Seven pivot ends on each palletizing robot, 2,100 a year, must be closed against carton dust and splashes. Each end is a machined face at least 113 across with a 76 mm bore and four M5 threads on a 92 circle; in some, a lock nut 58 across lies at least 2 under the face, and in others the head of a pressed pin has a 30 mm boss that stands 1.2 mm proud. Should that press fit ever loosen, the pin may wander by no more than half a millimetre.

The lid has two jobs, to keep dirt out and to keep a loose pin in. The second needs metal and a known gap. I turn it from a sawn disc of 6061 and anodise it black; one shape serves all seven places.

It is 108 across and 8 thick, inside the smallest face. A spigot 2 deep and 0.2 under the 76 bore centres it. The spigot is only a ring, about 70 inside, so it passes round the 58 mm lock nut.

Inside the ring the disc is recessed by 1.5. The pin's boss stands 1.2 proud, so 0.3 is left: it doesn't rub, and a loose pin comes up against 6.5 mm of aluminium. Four countersunk M5 screws leave the outside flush, with nothing to catch a hose.

CAD program (build123d, mm):

```python
"""Pivot cap."""

import math
from collections import namedtuple
from build123d import *

DRAFT = 1.5
LEAD_IN = 0.5
PAD_CORNER = 8
PITCH = {3: 0.5, 4: 0.7, 5: 0.8, 6: 1, 8: 1.25, 10: 1.5, 12: 1.75, 16: 2, 20: 2.5, 24: 3}
TAP_DRILL = {3: 2.5, 4: 3.3, 5: 4.2, 6: 5, 8: 6.8, 10: 8.5, 12: 10.2, 16: 14, 20: 17.5, 24: 21}
CLEAR = {3: 3.4, 4: 4.5, 5: 5.5, 6: 6.6, 8: 9, 10: 11, 12: 13.5, 16: 17.5, 20: 22, 24: 25}
SUNK_HEAD = 2.24  # ISO 10642 countersink, times the thread
Cap = namedtuple("Cap", "d thick spigot screw screw_length pcd count")
PIVOT_CAP = Cap(108, 8, 76, 5, 16, 92, 4)
CAP_SPIGOT = 2
CAP_RECESS = 1.5


def pilot_depth(cut):
    """Depth of the drilled hole under a thread or a reamed hole."""
    return cut.depth + (3 * PITCH[cut.d] if cut.kind == "tap" else 0.3)


def pilot_size(cut):
    return TAP_DRILL[cut.d] if cut.kind == "tap" else round(cut.d - 0.2, 1)


def point_length(d):
    return d / 2 / math.tan(math.radians(59))


def turned(*outline):
    """A solid of revolution about Z from (radius, z) corners; a third number rounds that corner."""
    with BuildPart() as body:
        revolve(Plane.XZ * shape(*outline), axis=Axis.Z)
    return body.part


def shape(*outline):
    """A sketch from (x, y) corners; a third number rounds that corner."""
    with BuildSketch() as sketch:
        points = [p[:2] for p in outline]
        Polygon(*points[::1 if sum(a[0] * b[1] - a[1] * b[0] for a, b in zip(points, points[1:] + points[:1])) > 0 else -1], align=None)
        for x, y, radius in (p for p in outline if len(p) > 2):
            fillet(sketch.vertices().sort_by_distance((x, y, 0))[0], radius)
    return sketch.sketch


def oblong(long, wide, corner):
    with BuildSketch() as sketch:
        RectangleRounded(long, wide, corner)
    return sketch.sketch


def cutter(cut):
    """The room that one machined feature leaves, hanging from its face."""
    if cut.kind == "plane":
        return slab(oblong(*cut.d, PAD_CORNER), 0, cut.depth, draft=0)
    if cut.kind == "groove":
        long, wide, corner, width = cut.d
        return slab(oblong(long + width, wide + width, corner + width / 2) - oblong(long - width, wide - width, corner - width / 2), -cut.depth, 0, draft=0)
    r, deep, over = cut.d / 2, -cut.depth, 0.5
    if cut.kind == "face":
        return turned((0, 0), (r, 0), (r, cut.depth), (0, cut.depth))
    if cut.kind == "bore":
        return turned((0, over), (r, over), (r, deep), (0, deep))
    if cut.kind == "seat":
        wide, angle = cut.lead
        return turned((0, 0), (r + wide, 0), (r, -wide / math.tan(math.radians(angle))), (r, deep), (0, deep))
    if cut.kind == "sink":
        hole, head = CLEAR[cut.d] / 2, SUNK_HEAD * r
        return turned((0, 1), (head + 1, 1), (hole, hole - head), (hole, deep), (0, deep - point_length(2 * hole)))
    mouth = [(0, 1.5), (cut.mouth / 2 + 1.5, 1.5), (r, r - cut.mouth / 2)] if cut.mouth else [(0, over), (r, over)]
    if cut.kind == "drill":
        return turned(*mouth, (r, deep), (0, deep - point_length(cut.d)))
    core, floor = pilot_size(cut) / 2, -pilot_depth(cut)
    return turned(*mouth, (r, deep), (core, deep), (core, floor), (0, floor - point_length(2 * core)))


def machine(cuts):
    """Takes the machined features off the part that is being built."""
    groups = [[cut] for cut in cuts if cut.kind == "plane"] + [[cut for cut in cuts if cut.kind in kinds]
                                                               for kinds in ("face", "bore", "seat", "drill groove sink", "ream tap")]
    for group in filter(None, groups):
        add([cut.face * Pos(x, y) * room for cut in group for room in [cutter(cut)] for x, y in cut.points], mode=Mode.SUBTRACT)


def slab(outline, z0, z1, edge=0, parting=0, draft=DRAFT):
    """A sketch drawn out from z0 to z1, drafted away from the parting, with the edges of both faces rounded."""
    with BuildPart() as body:
        start = min(max(parting, z0), z1)
        for z in (z0, z1):
            if z != start:
                extrude(Pos(0, 0, start) * outline, amount=abs(z - start), dir=(0, 0, z - start), taper=draft)
        if edge:
            fillet(body.edges().group_by(Axis.Z)[0] + body.edges().group_by(Axis.Z)[-1], edge)
    return body.part


def revolved(outline, cuts=()):
    with BuildPart() as piece:
        with BuildSketch(Plane.XZ):
            add(shape(*outline))
        revolve(axis=Axis.Z)
        machine(cuts)
    return piece.part


def cap_outline(cap):
    r, spigot = cap.d / 2, cap.spigot / 2 - 0.1
    return [(0, CAP_RECESS), (spigot - 3, CAP_RECESS), (spigot - 3, -CAP_SPIGOT), (spigot - LEAD_IN, -CAP_SPIGOT), (spigot, LEAD_IN - CAP_SPIGOT), (spigot, 0),
            (r, 0), (r, cap.thick - 0.8), (r - 0.8, cap.thick), (0, cap.thick)]


size = PIVOT_CAP

with BuildPart() as lid:
    add(revolved(cap_outline(size)))
    with Locations((0, 0, size.thick)):
        with PolarLocations(size.pcd / 2, size.count, 90):
            CounterSinkHole(CLEAR[size.screw] / 2, SUNK_HEAD * size.screw / 2, size.thick, 90)

result = lid.part
```
